An insulating rod moves the live blade of an outdoor 12 kV disconnector from an earthed crank below. This part is the rod's weatherproof cover. The rod has a 16 mm glass-fibre core and a steel eye at each end, with 294 mm between the pins. Measured from its pin, each eye has a 13 mm neck up to 38 mm and then a 22 mm ferrule up to 66 mm. The levers need the first 22 mm from the lower pin and 33 mm from the upper one free. A live flat pad stands 36 mm to the side of the rod's axis near the top. The surface path from metal to metal must be at least 300 mm, in dust, rain and sun. The core takes all the force. 3,000 are needed a year.

Water must not reach the glass fibre or the crimped joints, so the cover is moulded straight onto the finished rod, over both ferrules and into their necks. Silicone sheds water, stands sun and bends when it is knocked. It does not bond to bare steel or glass fibre by itself, so ferrules, necks and core are cleaned and primed before moulding; otherwise water would creep in along the necks, of which the upper one is covered for only 3 mm.

It starts 24 mm from the lower pin and ends 35 mm from the upper one, 235 mm in all. The trunk is 29 mm thick, which puts 3.5 mm over the ferrules and 6.5 mm over the core.

A plain trunk would miss the 300 mm. Six sheds of 57 mm, 39.5 mm apart, add about 22 mm of path each and, with about 13 mm on the two end faces, bring it to about 380 mm, which leaves a margin for dirt. At that diameter they pass the live pad by 7.5 mm. Each shed thins from 6 mm at the root to 2 mm at the rim, so that it leaves a mould split along the rod.

The model, in FreeCAD:

```python
"""Pull rod sheds."""

import FreeCAD as App
import Part
from FreeCAD import Vector
from math import cos, dist, radians, sin, tan


def polar(radius, angle, about=(0, 0)):
    return (about[0] + radius * cos(radians(angle)), about[1] + radius * sin(radians(angle)))


ARM_HIGH = 446
SWITCH_AT = (162, 140)
HINGE_AT = (165, ARM_HIGH)
CRANK_LONG = 108
CRANK_ANGLE = 27.5
HORN_LONG = 88
HORN_ANGLE = 25.5
PULL_FOOT, PULL_HEAD = polar(CRANK_LONG, CRANK_ANGLE, SWITCH_AT), polar(HORN_LONG, HORN_ANGLE, HINGE_AT)
PULL_LONG = dist(PULL_FOOT, PULL_HEAD)
PULL_D, PULL_SHED, PULL_SHEDS, PULL_FROM, PULL_BARE = 29, 57, [41 + 39.5 * k for k in range(6)], 24, 35
EYE_ROUND = 8
EYE_D, EYE_NECK, FERRULE_FROM, FERRULE_FLOOR, FERRULE_TO, PULL_CORE = 22, 13, 38, 42, 66, 16


def half_section(points):
    """A closed outline through points (u, v) or (u, v, corner radius)."""
    corners = [Vector(point[0], 0, point[1]) for point in points]
    turns = []
    for i, corner in enumerate(corners):
        if len(points[i]) == 2:
            turns.append([corner])
            continue
        radius = points[i][2]
        back = (corners[i - 1] - corner).normalize()
        ahead = (corners[(i + 1) % len(corners)] - corner).normalize()
        half = back.getAngle(ahead) / 2
        start = corner + back * (radius / tan(half))
        middle = corner + (back + ahead).normalize() * (radius / sin(half) - radius)
        end = corner + ahead * (radius / tan(half))
        turns.append([start, middle, end])
    edges = []
    for i, turn in enumerate(turns):
        edges.append(Part.LineSegment(turns[i - 1][-1], turn[0]).toShape())
        if len(turn) == 3:
            edges.append(Part.Arc(*turn).toShape())
    return Part.Face(Part.Wire(edges))


def turned(section):
    return section.revolve(Vector(0, 0, 0), Vector(0, 0, 1), 360)


def shed(at, diameter, trunk, root, rim, blend):
    """The corners of one shed on a trunk, going up."""
    return [(trunk / 2, at - root / 2, blend), (diameter / 2, at - rim / 2, 0.45 * rim), (diameter / 2, at + rim / 2, 0.45 * rim), (trunk / 2, at + root / 2, blend)]


def eye_section():
    head, neck = EYE_D / 2, EYE_NECK / 2
    return half_section([(0, -head), (head, -head, EYE_ROUND), (head, head), (neck, head), (neck, FERRULE_FROM), (head, FERRULE_FROM), (head, FERRULE_TO - 1), (head - 1, FERRULE_TO), (0, FERRULE_TO)])


top = PULL_LONG - PULL_BARE
sheds = [corner for at in PULL_SHEDS for corner in shed(at, PULL_SHED, PULL_D, root=6, rim=2, blend=2)]
housing = turned(half_section([(0, PULL_FROM), (PULL_D / 2, PULL_FROM, 3), *sheds, (PULL_D / 2, top, 3), (0, top)]))
eye = turned(eye_section())
housing = housing.cut(eye)
upper_eye = eye.transformed(App.Placement(Vector(0, 0, PULL_LONG), App.Rotation(Vector(1, 0, 0), 180)).toMatrix())
housing = housing.cut(upper_eye)
housing = housing.cut(Part.makeCylinder(PULL_CORE / 2, PULL_LONG - 2 * FERRULE_FLOOR, Vector(0, 0, FERRULE_FLOOR)))

result = housing
Part.show(result)
```
